Please design the body that swings in the forearm's fork and holds the last motor of a small robot arm. Datum: the bend axis and the fork's middle plane.

The fork is 62 mm wide. Behind the axis, stop buffers begin at 56 mm. On one side a reducer output, 42 mm across with six M4 threads on 22 mm, faces the body 27 mm from the middle; its fixed housing is 50 across and ends 30 mm from the middle. On the other side a bearing ring, 50 mm across at its seat, with a 31.5 mm spigot and four M3 screws on 37.5 mm, seats at 28.5 mm, and two motor leads come in through it.

The motor is 40 mm square, 46 over its corners, and lies square to the axis, reaching 23 mm behind it. It hangs from a round adapter, 58 across, that seats 48 mm in front of the axis on two 3 mm dowels, 50.6 apart on a line square to the bend axis. Four M3 screws come through it on a 51 mm circle, 15 degrees to either side of each dowel.

The tool face, 95 mm out, carries 147 N; the drive peaks at 29 N m. Splashes occur. Yearly need: 300.

A hollow barrel with a nose holds the motor across the bend axis. It is sand cast in A356, since the cavity comes from a core and only the seats need milling.

The barrel is 58 mm wide, 2 mm clear of each cheek. It is crowned from 37 mm radius at the sides to nearly 42 in the middle, which passes the buffers by 14 mm. The mouth is 42.5 mm across flats and 49 across corners, so the motor slides in from the nose.

The reducer's screws go in from inside and are countersunk. The wall there lies 21.5 mm from the middle and the motor's side 20, so heads that stood proud would hit it.

A 10 mm reamed hole is cut together with the reducer's seat. The ring's seat on the other side is set up from that hole, which keeps the two in line. The nose has four M3 threads beside the two dowel holes.

The adapter, the ring and the reducer's output each get a thin film of liquid gasket on their seat when they are joined. The seats are plain milled faces with no groove, and left dry they would let splashes creep in to the motor. The body is earthed from the motor across the adapter's seat, where the film can insulate it and leave only the screws and dowels to carry the earth. So once the screws are tight, the resistance from the earth core of the motor's lead to bare metal on the body is measured on every arm; it may be 0.1 ohm at most.

The model, in CadQuery:

```python
"""Wrist body.

The origin lies on the bend axis, which is y, in the fork's middle plane. The tool is toward -z.
"Near" is the -y side, where the reducer sits; the bearing ring is on the far side.
"""

import math
import cadquery as cq

WALL = 5
LEAD_IN = 0.5
PITCH = {3: 0.5}
CLEARANCE = {4: 4.5}
SUNK_HEAD = 2.24  # ISO 10642 head, in diameters
DRILL_POINT = 140
OUT, OUT_CIRCLE, OUT_SCREW, OUT_SCREWS = 42, 22, 4, 6  # the reducer's output
NOSE_CIRCLE = 51
OUTPUT_SEAT = 2  # depth of the recess that centres a link on a reducer's output
LINK, INSIDE = 29, 21.5  # half widths of the wrist and of its room
BEARING_BORE, BEARING_AT = 50, 32.5
WRIST_RING_SPIGOT = 31.5
WRIST_RING_CIRCLE = 37.5
WRIST_RING_SEAT = 4
WRIST_DATUM_BORE = 10  # in the middle of the output seat
WITNESS = 3
WRIST_RIDGE, WRIST_SIDE, WRIST_NECK, NOSE_R = 42, 37, 48, 29
WRIST_MOUTH = (42.5, 49)  # across flats and corners
NOSE_SCREW_ANGLE = 15
DOWEL = (3, 8)
DOWELS = 50.6

output_at = LINK - OUTPUT_SEAT
ring_at = BEARING_AT - WRIST_RING_SEAT  # the face on which the hollow ring sits


def near(out):
    """The plane that looks to the near side, so far out from the middle."""
    return cq.Plane((0, -out, 0), (1, 0, 0), (0, -1, 0))


def far(out):
    return cq.Plane((0, out, 0), (1, 0, 0), (0, 1, 0))


def below(z):
    return cq.Plane((0, 0, z), (1, 0, 0), (0, 0, -1))


def polar(d, angles):
    return [(d / 2 * math.cos(math.radians(a)), d / 2 * math.sin(math.radians(a))) for a in angles]


def circle_of(d, count, start=None):
    """A bolt circle; it straddles the x axis unless it has a start."""
    return polar(d, [(180 / count if start is None else start) + 360 * k / count for k in range(count)])


def turned(profile):
    """A body of revolution about z from its half section."""
    return cq.Workplane("XZ").polyline(profile).close().revolve(360, (0, 0), (0, 1))


def placed(profile, plane, places=((0, 0),)):
    """Turned cutters that go down from a plane."""
    tool = turned(profile).val()
    return cq.Workplane(plane).pushPoints(list(places)).eachpoint(lambda loc: tool.moved(loc), True)


def point_length(d):
    return d / 2 / math.tan(math.radians(DRILL_POINT / 2))


def bore(d, depth):
    """Half section of a bore with a lead-in."""
    r = d / 2
    return [(0, 0), (r + LEAD_IN, 0), (r, -LEAD_IN), (r, -depth), (0, -depth)]


def tapped(m, depth):
    r, core, low = m / 2, (m - PITCH[m]) / 2, depth + 2 * PITCH[m]
    return [(0, 0), (r, 0), (r, -depth), (core, -depth), (core, -low), (0, -low - point_length(2 * core))]


def reamed(d, depth):
    r = d / 2
    return [(0, 0), (r, 0), (r, -depth), (r - 0.1, -depth), (r - 0.1, -depth - 1), (0, -depth - 1 - point_length(d - 0.2))]


def countersunk(d, head, depth):
    r = d / 2
    return [(0, 0), (head / 2, 0), (r, r - head / 2), (r, -depth), (0, -depth)]


def crowned(inset, half):
    """A barrel about y with a rounded ridge and a rounded edge on the far side."""
    ridge = WRIST_RIDGE - inset
    side = ridge - (WRIST_RIDGE - WRIST_SIDE) * half / LINK
    slope = math.atan((WRIST_RIDGE - WRIST_SIDE) / LINK)
    crest_y = 20 * math.sin(slope)
    crest_x = ridge - crest_y * math.tan(slope)
    edge = (3 if inset else 1) * math.tan(math.pi / 4 - slope / 2)
    return (
        cq.Workplane("XY")
        .moveTo(0, -half)
        .lineTo(side, -half)
        .lineTo(crest_x, -crest_y)
        .tangentArcPoint((crest_x, crest_y), relative=False)
        .lineTo(side + edge * math.sin(slope), half - edge * math.cos(slope))
        .tangentArcPoint((side - edge, half), relative=False)
        .lineTo(0, half)
        .close()
        .revolve(360, (0, 0), (0, 1))
    )


# barrel and nose
outside = crowned(0, LINK).union(
    turned([(0, -20), (NOSE_R - 2.5, -20), (NOSE_R, -WRIST_NECK), (0, -WRIST_NECK)])
)

# the room, open through the nose
flats, corners = WRIST_MOUTH
mouth = (
    cq.Workplane(below(0))
    .rect(flats, flats)
    .extrude(WRIST_NECK + 2)
    .intersect(cq.Workplane(below(0)).circle(corners / 2).extrude(WRIST_NECK + 2))
)
piece = outside.cut(crowned(WALL, INSIDE)).cut(mouth)

# seat of the reducer's output, with its datum bore and screws
floor = near(output_at)
through = output_at - INSIDE + 0.5
piece = (
    piece.cut(placed(bore(OUT, OUTPUT_SEAT), near(LINK)))
    .cut(cq.Workplane(floor).circle(WRIST_DATUM_BORE / 2).extrude(-through))
    .cut(
        placed(
            countersunk(CLEARANCE[OUT_SCREW], SUNK_HEAD * OUT_SCREW, through),
            far(-INSIDE),
            circle_of(OUT_CIRCLE, OUT_SCREWS),
        )
    )
)

# seat of the hollow ring
ring, wall = far(ring_at), ring_at - INSIDE
piece = (
    piece.cut(cq.Workplane(ring).circle((BEARING_BORE + 2) / 2).extrude(3))
    .cut(placed(bore(WRIST_RING_SPIGOT, wall + 0.5), ring))
    .cut(cq.Workplane(ring).pushPoints(circle_of(WRIST_RING_CIRCLE, 4)).circle(3 / 2).extrude(-wall - 0.5))
)

# seat of the adapter
end = below(-WRIST_NECK)
nose_screws = polar(NOSE_CIRCLE, [a + s * NOSE_SCREW_ANGLE for a in (0, 180) for s in (-1, 1)])
piece = piece.cut(placed(tapped(3, 9.5), end, nose_screws)).cut(
    placed(reamed(DOWEL[0], DOWEL[1] / 2 + 0.5), end, circle_of(DOWELS, 2, 0))
)

# a zero mark, drilled into the barrel
witness = (
    cq.Workplane("YZ", origin=(-(WRIST_SIDE + 0.5 + 1), 4 - LINK, 0))
    .circle(WITNESS / 2)
    .extrude(2.5)
)

result = piece.cut(witness)
```
